- Job: seal the inspection lid under a painting robot's base, which holds air at up to 0.11 bar against solvent vapour.
- Datum: centre of the lid.
- Base side: a flat machined ring from Ø284 to Ø324, at the bottom of a recess 12 mm deep.
- Lid side: a flat steel disc, Ø320 × 5 mm.
- Eight M6 screws on Ø302, at 22.5° and every 45° from there. Their heads are 3.3 mm high and must stay inside the recess. The tapped holes of the two nearest the base's connector plate run through into the air chamber; the other six are blind. All are set with anaerobic thread locker.
- Surroundings: thinner and paint on the floor, 5 to 40 °C. The lid comes off for cable work and goes back on.
- 300 a year.

Thinner rules out the cheap rubbers, so the sheet is FKM, though thinners with ketones or esters swell that too and need a test. Lid and seat are both flat, and a plain ring cut from sheet needs no mould and no groove in the casting.

Of the 12 mm recess, lid and heads take 8.3, which leaves 3.7 at most. I use far less: 1.2 mm sheet squeezed to 1.0, or 17%. That takes up small unevenness, and thin rubber is harder to push out sideways.

The ring runs from Ø284 to Ø320, so it covers the whole land under the lid and is 18 mm wide. The screw line lies in its middle. With 6.6 mm holes, 5.7 mm of rubber remains on each side of a screw. Pressure lifts the lid with only 0.063 m² × 11 kPa = 700 N, under 90 N a screw.

The ring can't seal the two through holes: air would pass it along the threads and leave under the screw heads. The thread locker closes that way, so it must be renewed each time the lid goes back on.

CAD program (CadQuery, mm):

```python
"""Base lid gasket."""

import cadquery as cq

LAND = 18
GASKET_SHEET = 1.2  # as cut
RADIUS = 160
COUNT = 8
HOLE = 6.6

result = (
    cq.Workplane("XY")
    .circle(RADIUS)
    .circle(RADIUS - LAND)
    .polarArray(RADIUS - LAND / 2, 180 / COUNT, 360, COUNT)
    .circle(HOLE / 2)
    .extrude(GASKET_SHEET)
)
```
